In the first axis of a heavy robot, a motor's pinion has to turn the hollow input shaft of a reducer while cables pass through the middle. The pinion has 24 teeth of module 2.5, is 30 mm wide, begins 4 mm below the end of that shaft and runs 150 mm from the axis; the reduction here is 4:1. The shaft ends in a flat ring, 136 mm outside and 100 inside, with six M6 threads on a circle of 118. A fixed tube of 96 mm stands inside it. A casting's ceiling lies 23 mm above the shaft's end, and the reducer's back 10 mm below it. The gear runs in oil at up to 920 rpm and carries 320 N·m at peak. Production is 400 a year.

Four to one from 24 teeth gives 96 teeth, and the pitch radii of 30 and 120 mm make up the 150 mm distance. The wheel is turned, drilled and hobbed from 16MnCr5, then case-hardened. Peak tooth force is 320/0.12 = 2,670 N on a face 22 mm wide. The pinion is wider, so small errors in height don't shorten the contact.

A recess 3 mm deep fits over the shaft's 136 mm rim and centres the wheel; it is ground after hardening, because hardening distorts it. The 100 mm bore continues the shaft's own and clears the tube.

Six M6 screws clamp a 12 mm web. At 12 kN each and a friction of 0.12 they hold 6 × 12,000 × 0.12 × 0.059 = 510 N·m. Above the web the bore opens to 134 mm, so the heads sink below the wheel's face. That face stands 19 mm above the shaft's end, 4 mm under the ceiling.

CAD program (build123d, mm):

```python
"""Centre wheel. Its lower face is at z = 0, and the shaft's end at z = 3."""

import math
from dataclasses import dataclass, replace
from build123d import *

PLAY = 0.04        # of the recess on the shaft's rim, added to its diameter
LEAD = 0.8         # lead-in chamfer
PITCH = {3: 0.5, 4: 0.7, 5: 0.8, 6: 1, 8: 1.25, 10: 1.5, 12: 1.75, 16: 2, 20: 2.5, 24: 3}
CLEAR = {3: 3.4, 4: 4.5, 5: 5.5, 6: 6.6, 8: 9, 10: 11, 12: 13.5, 16: 17.5, 24: 26}
SPOT = {4: 9, 5: 10, 6: 12, 8: 15, 10: 18, 12: 22, 16: 28}
KEYS = {5: (5, 2, 2.3), 6: (6, 2.5, 2.8), 8: (7, 3, 3.3), 10: (8, 3, 3.3), 25: (14, 5, 5.4)}      # DIN 6885, by width: height, how far it stands out, depth in the hub
X, Y, Z = Vector(1, 0, 0), Vector(0, 1, 0), Vector(0, 0, 1)


def level(z):
    """The plane at that height; its sketch axes are x and y."""
    return Plane.XY.offset(z)


def facing(at, way):
    """The place at a point whose z runs along way."""
    return Plane(at, x_dir=Y if abs(way.X) > 0.99 else (X - way * way.X).normalized(), z_dir=way).location


def polar(r, angle, centre=(0, 0)):
    return centre[0] + r * math.cos(math.radians(angle)), centre[1] + r * math.sin(math.radians(angle))


def spots(plane, points):
    return [plane.from_local_coords(tuple(p)) for p in points]


def ring(plane, d, count, start=0.0, centre=(0, 0)):
    return spots(plane, [polar(d / 2, start + 360 * k / count, centre) for k in range(count)])


def belt_edges(circles, inset=0.0):
    """The arcs and lines of a belt laid anticlockwise round circles (u, v, r); a negative r is a hollow, 0 a sharp corner."""
    rims = [(Vector(u, v), r - inset) for u, v, r in circles]
    normals = [math.atan2((b - a).Y, (b - a).X) - math.acos((p - q) / (b - a).length) for (a, p), (b, q) in zip(rims, rims[1:] + rims[:1])]
    on = lambda rim, t: rim[0] + Vector(math.cos(t), math.sin(t)) * rim[1]
    edges = []
    for k, rim in enumerate(rims):
        first, last = normals[k - 1], normals[k]
        turn = (last - first) % math.tau if rim[1] > 0 else -((first - last) % math.tau)
        if rim[1]:
            edges.append(Edge.make_three_point_arc(on(rim, first), on(rim, first + turn / 2), on(rim, last)))
        edges.append(Edge.make_line(on(rim, last), on(rims[(k + 1) % len(rims)], last)))
    return edges


def belt(circles, inset=0.0):
    return Face(Wire(belt_edges(circles, inset)))


def corners(points):
    """The circles that round a polygon's corners (u, v) or (u, v, radius)."""
    if sum(a[0] * b[1] - a[1] * b[0] for a, b in zip(points, points[1:] + points[:1])) < 0:
        points = points[::-1]
    circles = []
    for before, here, after in zip(points[-1:] + points[:-1], points, points[1:] + points[:1]):
        p, r = Vector(here[:2]), here[2] if len(here) > 2 else 0
        a, b = (Vector(before[:2]) - p).normalized(), (Vector(after[:2]) - p).normalized()
        centre = p + (a + b) * (r / abs(a.cross(b).Z)) if r else p
        circles.append((centre.X, centre.Y, math.copysign(r, b.cross(a).Z)))
    return circles


def outline(points):
    return belt(corners(list(points)))


def oblong(u0, u1, v0, v1, r=0):
    return [(u0, v0, r), (u1, v0, r), (u1, v1, r), (u0, v1, r)]


def section(points):
    """Half the section of a round piece about z, from (r, z) corners."""
    return Plane.XZ * outline(points)


def disc(plane, d, centre=(0, 0)):
    return plane * Pos(*centre) * Face(Wire.make_circle(d / 2))


def turned(way, place):
    return (place * Pos(way)).position - place.position


def point(place, *at):
    return (place * Pos(*at)).position


@dataclass
class Holes:
    """Holes from points on a face that looks along way. kind: drill, ream, tap, or spot (a flat seat at the points, cut down from depth above)."""
    points: list
    way: Vector
    d: float
    depth: float
    kind: str = "drill"
    through: bool = False
    fine: float = 0
    pointed: bool = False

    @property
    def pitch(self):
        return self.fine or PITCH[self.d]

    def at(self, place):
        return replace(self, points=[point(place, p) for p in self.points], way=turned(self.way, place))

    def threads(self):
        return [{"male": False, "d": self.d, "pitch": self.pitch, "from": p, "to": p - self.way * self.depth} for p in self.points]

    def cutters(self):
        r, h = self.d / 2, self.depth
        wall = [(r, h), (r, 0)] if self.kind == "spot" else [(r, 0), (r, -h)]
        if self.kind == "tap" and not self.through:
            wall += [(r - self.pitch / 2, -h), (r - self.pitch / 2, -h - 2 * self.pitch)]
        if self.kind == "ream" and not self.through:
            wall[-1:] = [(r, -h - 0.5 * self.pointed), (r - 0.15, -h - 0.5 * self.pointed), (r - 0.15, -h - 1)]
        tool = Solid.revolve(section([(0, wall[0][1]), *wall, (0, wall[-1][1] - self.pointed * wall[-1][0] / math.tan(math.radians(59)))]), 360, Axis.Z)
        return [facing(p, self.way) * tool for p in self.points]


@dataclass
class Bolts:
    """Socket screws through points on a joint's face; way points to their heads, which bear grip above it."""
    points: list
    way: Vector
    size: int
    grip: float
    length: int

    @property
    def name(self):
        return f"Screw M{self.size}x{self.length}"

    def at(self, place):
        return replace(self, points=[point(place, p) for p in self.points], way=turned(self.way, place))

    @property
    def heads(self):
        return [p + self.way * self.grip for p in self.points]

    def holes(self):
        return Holes(self.heads, self.way, CLEAR[self.size], self.grip, through=True)

    def holes_from_joint(self):
        return Holes(self.points, -self.way, CLEAR[self.size], self.grip, through=True)

    def seats(self, depth):
        return Holes(self.heads, self.way, SPOT[self.size], depth, "spot")

    def taps(self, through=0, spare=2):
        """Through a wall of that thickness, or blind and so many pitches past the tip."""
        return Holes(self.points, self.way, self.size, through or self.length - self.grip + spare * PITCH[self.size], "tap", bool(through))


def machine(cuts):
    """Takes the cuts off the part that is being built, one after another."""
    for cut in cuts:
        add(cut.cutters(), mode=Mode.SUBTRACT, clean=False)


@dataclass(frozen=True)
class Reducer:
    """A cycloidal reducer with its main bearings and seal: output face at z = 0, motor side toward +z."""
    name: str
    rating: str
    kg: float
    ratio: float
    d: int
    length: int
    flange: tuple
    nose: int
    spigot: int
    output: int
    input: int
    cord: int

    @property
    def o_ring(self):
        """On the flange's motor side; reducer 5 is fitted from that side, and has it round its nose."""
        return self.nose - 2 * self.cord if self is RV5 else self.spigot + self.cord + 1, self.cord


RV1 = Reducer("Reducer 1", "hollow, 5000 N m, tilting moment 20 kN m and 39 kN m in a stop", 92, 50, 440, 155, (95, 135), 400, 380, 330, 136, 3)
RV5 = Reducer("Reducer 5", "1000 N m", 13, 57, 208, 80, (23, 43), 179, 179, 150, 22, 2)


def keyway_in(bore, width, start):
    return level(start) * outline(oblong(0, bore / 2 + KEYS[width][2], -width / 2, width / 2))


@dataclass(frozen=True)
class Gear:
    """A spur gear from z = 0 to width, with a tooth on +x; a hub (d, length) stands above it."""
    module: float
    teeth: int
    width: int
    bore: float
    key: int = 0
    hub: tuple = ()
    backlash: float = 0.12

    @property
    def r(self):
        return self.module * self.teeth / 2

    @property
    def length(self):
        return self.width + (self.hub[1] if self.hub else 0)

    def bore_wall(self, stock=0.0):
        """By rising z; a keyed bore has a lead-in at each end."""
        r = self.bore / 2
        return [(r + LEAD, 0), (r - stock, LEAD + stock), (r - stock, self.length - LEAD - stock), (r + LEAD, self.length)] if self.key else [(r, 0), (r, self.length)]


CENTRE_BORE = 100
CENTRE_WHEEL_RECESS = 3
WHEEL_1 = Gear(2.5, 96, 22, CENTRE_BORE)
CENTRE_WHEEL_BOLTS = Bolts(ring(level(CENTRE_WHEEL_RECESS), 118, 6), Z, 6, 12, 25)
CENTRE_WHEEL_BORE = [(RV1.input + PLAY, CENTRE_WHEEL_RECESS), (CENTRE_BORE, CENTRE_WHEEL_BOLTS.heads[0].Z), (134, WHEEL_1.width)]      # diameter, up to z


def stepped(bore):
    return [(d / 2, z) for (d, end), (_, start) in zip(bore, [(0, 0), *bore]) for z in (start, end)]


def teeth(g):
    """The involute outline, 20 degrees."""
    base, root, tip = g.r * math.cos(math.radians(20)), g.r - 1.25 * g.module, g.r + g.module
    involute = lambda r: math.degrees(math.tan(a := math.acos(min(base / r, 1))) - a)
    half = lambda r: 90 / g.teeth - math.degrees(g.backlash / 2 / g.r) + involute(g.r) - involute(r)
    foot, edges = max(base, root), []
    radii = [foot + (tip - foot) * f for f in (0, 0.12, 0.35, 0.65, 1)]
    for k in range(g.teeth):
        mid, step = 360 * k / g.teeth, 360 / g.teeth
        up, down = [polar(r, mid - half(r)) for r in radii], [polar(r, mid + half(r)) for r in radii[::-1]]
        edges += [Edge.make_spline([Vector(p) for p in up]), Edge.make_three_point_arc(up[-1], polar(tip, mid), down[0]), Edge.make_spline([Vector(p) for p in down]),
                  Edge.make_three_point_arc(polar(root, mid + half(root)), polar(root, mid + step / 2), polar(root, mid + step - half(root)))]
        if foot > root:
            edges += [Edge.make_line(polar(root, mid - half(root)), up[0]), Edge.make_line(down[-1], polar(root, mid + half(root)))]
    return Face(Wire(edges))


def make_gear(g):
    with BuildPart() as part:
        extrude(teeth(g), g.width, Z)
        if g.hub:
            extrude(disc(level(g.width), g.hub[0]), g.hub[1], Z)
        revolve(section([(0, 0), *g.bore_wall(), (0, g.length)]), Axis.Z, mode=Mode.SUBTRACT)
        if g.key:
            extrude(keyway_in(g.bore, g.key, 0), g.length, Z, mode=Mode.SUBTRACT)
    return part.part


with BuildPart() as part:
    add(make_gear(WHEEL_1))
    revolve(section([(0, 0), *stepped(CENTRE_WHEEL_BORE), (0, WHEEL_1.width)]), Axis.Z, mode=Mode.SUBTRACT)
    machine([CENTRE_WHEEL_BOLTS.holes()])

result = part.part
```
